- Joins a robot arm's base to a hollow riser on a pedestal.
- Datum: the riser's middle. The riser is a square tube, 252 mm outside, 240 inside, with 12 mm corners.
- The arm's base has a foot 204 mm square, its middle at y +20. Its back, 144 mm wide, reaches out to x +160, past the riser. It has four M10 screws at x ±85, y −65 and +105, which reach 17 mm below it, and two 8 mm pins at (55, 110) and (−55, −70).
- Four more M10 screws go down through the riser at x ±100, y −105 and +95. The arm's base covers some of them.
- Two 12 mm pins come up at (−113.7, −113.7) and (113.7, 113.7).
- Tilt from the arm: up to about 750 N m.
- Ten a year, indoors.

Two screw patterns that don't match have to meet in one plate. The arm's screws go into threads; the others hang the plate on the pedestal, with their heads sunk 10.5 mm so that the base lies flat over them.

The thickness follows: 19.05 mm steel plate leaves 8.5 mm under the heads and holds the arm's 17 mm of thread without a screw coming out below. Where the patterns come closest, at (85, 105) and (100, 95), 4.5 mm of metal remains. The thinnest web, 1.7 mm, is between a sunk head and the pin at (−113.7, −113.7).

The plate spans the hollow tube. Tilt puts 750 / 0.17 = 4.4 kN on a pair of screws, at most 58 mm from a wall, or about 17 MPa in bending.

The outline matches the riser. Threads, counterbores and reamed pin holes are made on the mill, because the pins set where the arm stands.

The part in CadQuery (millimetres):

```python
"""Riser plate."""

import cadquery as cq

CLEAR = 11  # M10
DECK_PLATE = 19.05  # the steel plate that the pedestals and the mounts are cut from
DOWEL, INWARD, OUTWARD = 8, 30, 5  # a dowel and a diamond pin under each base, beside its bolts
ARM_AT, FOOT_BOLTS = (647, 995), 85
PEDESTAL_AT, GRID = (647, 970), 100
RISER_AT, WIDTH, WALL, CORNER = (647, 975), 252, 6, 12
PIN, PLAY = 12, 0.3  # pins in two of its corners


def corners(x, y):
    return [(sx * x, sy * y) for sx in (-1, 1) for sy in (-1, 1)]


def relative(spots, origin, to):
    return [(x + origin[0] - to[0], y + origin[1] - to[1]) for x, y in spots]


def base_dowels():
    return [(s * (FOOT_BOLTS - INWARD), s * (FOOT_BOLTS + OUTWARD)) for s in (-1, 1)]


def riser_pins():
    reach = WIDTH / 2 - WALL - PIN / 2 - PLAY
    return [(-reach, -reach), (reach, reach)]


foot_bolts = relative(corners(FOOT_BOLTS, FOOT_BOLTS), ARM_AT, RISER_AT)
dowel_spots = relative(base_dowels(), ARM_AT, RISER_AT)
block_bolts = relative(corners(GRID, GRID), PEDESTAL_AT, RISER_AT)

# threads and dowel holes for the base, sunk screws into the pedestal's grid
result = (
    cq.Workplane("XY")
    .box(WIDTH, WIDTH, DECK_PLATE, centered=(True, True, False))
    .edges("|Z")
    .fillet(CORNER)
    .faces(">Z")
    .workplane(origin=(0, 0, 0))
    .pushPoints(foot_bolts)
    .hole(10)
    .faces(">Z")
    .workplane(origin=(0, 0, 0))
    .pushPoints(block_bolts)
    .cboreHole(CLEAR, 17, 10.5)
    .faces(">Z")
    .workplane(origin=(0, 0, 0))
    .pushPoints(dowel_spots)
    .hole(DOWEL)
    .faces(">Z")
    .workplane(origin=(0, 0, 0))
    .pushPoints(riser_pins())
    .hole(PIN)
)
```
